Twelve hydraulic hold-downs clamp the sheet in a plate shear, and this part backs them and feeds them oil at 18 MPa; each has a 40 mm ram and pushes up with 22.6 kN. Taking x from mid-length, y rearward from the cut line and z from the floor, their 100 × 74 mm flanges bear at z 1035, y −62 and x ±128, 384, 640, 896, 1072 and 1248, each with a central inlet and four M10 screws at ±38 and ±26 mm; the supporting front panel's back is at y −100, a G1/2 feed comes from above at x 955, and a small post sits on each end with M5 screws at y −75 and −57, z 1046. Moving beam ends begin at x ±1335 and a lamp's light falls from (y −28, z 1370) to (0, 810), so keep clear of both; 60 a year.

One bar serves as both abutment and oil gallery, which saves twelve separate pipes. It is sawn from 80 mm square S235, which welds readily to the panel; the twelve rams push on it with 12 × 22.6 = 271 kN. The 74 mm flanges fit on its width, and at 2610 mm long it reaches 7 mm past the outermost ones. Its rear face, at y −20, stays 4.75 mm in front of the light at the bar's top, where they come closest.

A 14 mm gallery is gun drilled from both ends, 1305 mm each way, and the mouths are threaded G1/2 for plugs. An 8 mm inlet rises into it over each hold-down, and the feed port leads down through 11 mm.

The M10 threads are 22 mm deep. They lie 26 mm to either side of the gallery's axis, so no screw hole reaches the oil. The underside is faced and tapped after welding, which leaves all twelve seats in one plane.

CAD program (CadQuery, mm):

```python
"""Hold-down seat. A gun-drilled gallery feeds all hold-downs.

The origin is at mid-length on the underside, 62 in front of the cut line (y -62) and 1035 above the floor.
"""

import cadquery as cq

SIDES = (-1, 1)  # left, right


def row(count, pitch, middle=0):
    """Evenly spaced places about a middle."""
    return [middle + pitch * (k - (count - 1) / 2) for k in range(count)]


def corners(a, b, centre=(0, 0)):
    """The four places at plus and minus a and b from a centre."""
    return [(centre[0] + i * a, centre[1] + j * b) for i in SIDES for j in SIDES]


PANEL_FRONT, PANEL_T, PANEL_LOW = -145, 45, 1035
PANEL_BACK = PANEL_FRONT + PANEL_T
CLAMP_XS = [-1248, -1072, *row(8, 256), 1072, 1248]
CLAMP_Y = -62
CLAMP_INLET = 8
CLAMP_SCREWS = corners(38, 26)
GALLERY_L, GALLERY_W, GALLERY_H, GALLERY_D = 2610, 80, 80, 14  # hold-down seat
GALLERY_INLET, CLAMP_TAP = 11, 22
SHADOW_SCREW_Z = 1046
SHADOW_TAP = 12
SHADOW_SCREWS = [(y, SHADOW_SCREW_Z) for y in row(2, 18, -66)]
MANIFOLD_X = 955  # the feed from above
G12 = 20.96  # ISO 228 thread
G_PITCH, PORT_DEPTH, PORT_RUNOUT = 1.814, 14.5, 3
PITCH = {5: 0.8, 10: 1.5}


def drill(body, plane, places, diameter, depth):
    """Holes from a workplane; a negative depth runs against its normal."""
    return body.cut(plane.pushPoints(places).circle(diameter / 2).extrude(depth))


def tap(body, plane, places, size, depth, way=1):
    """Tapped holes, plain at the thread's diameter; the core hole of a blind one runs three pitches on."""
    body = drill(body, plane, places, size, way * depth)
    core = round(size - PITCH[size] + 0.01, 1)
    return drill(body, plane, places, core, way * (depth + 3 * PITCH[size]))


def port(body, plane, places, passage, depth, way=1):
    """An ISO 1179 port and the drilling behind it."""
    core = round(G12 - 1.08 * G_PITCH, 1)
    for diameter, length in ((G12, PORT_DEPTH), (core, PORT_DEPTH + PORT_RUNOUT), (passage, depth)):
        body = drill(body, plane, places, diameter, way * length)
    return body


middle = GALLERY_H / 2
seat = (
    cq.Workplane("XY", origin=(0, PANEL_BACK - CLAMP_Y, 0))
    .box(GALLERY_L, GALLERY_W, GALLERY_H, centered=(True, False, False))
)

for s in SIDES:
    end = cq.Workplane("YZ", origin=(s * GALLERY_L / 2, 0, 0))
    seat = port(seat, end, [(0, middle)], GALLERY_D, GALLERY_L / 2, way=-s)
    shadow_screws = [(y - CLAMP_Y, z - PANEL_LOW) for y, z in SHADOW_SCREWS]
    seat = tap(seat, end, shadow_screws, 5, SHADOW_TAP, way=-s)

bottom = cq.Workplane("XY")
top = cq.Workplane("XY", origin=(0, 0, GALLERY_H))
seat = drill(seat, bottom, [(x, 0) for x in CLAMP_XS], CLAMP_INLET, middle)
seat = port(seat, top, [(MANIFOLD_X, 0)], GALLERY_INLET, middle, way=-1)
seat = tap(seat, bottom, [(x + dx, dy) for x in CLAMP_XS for dx, dy in CLAMP_SCREWS], 10, CLAMP_TAP)

result = seat
```
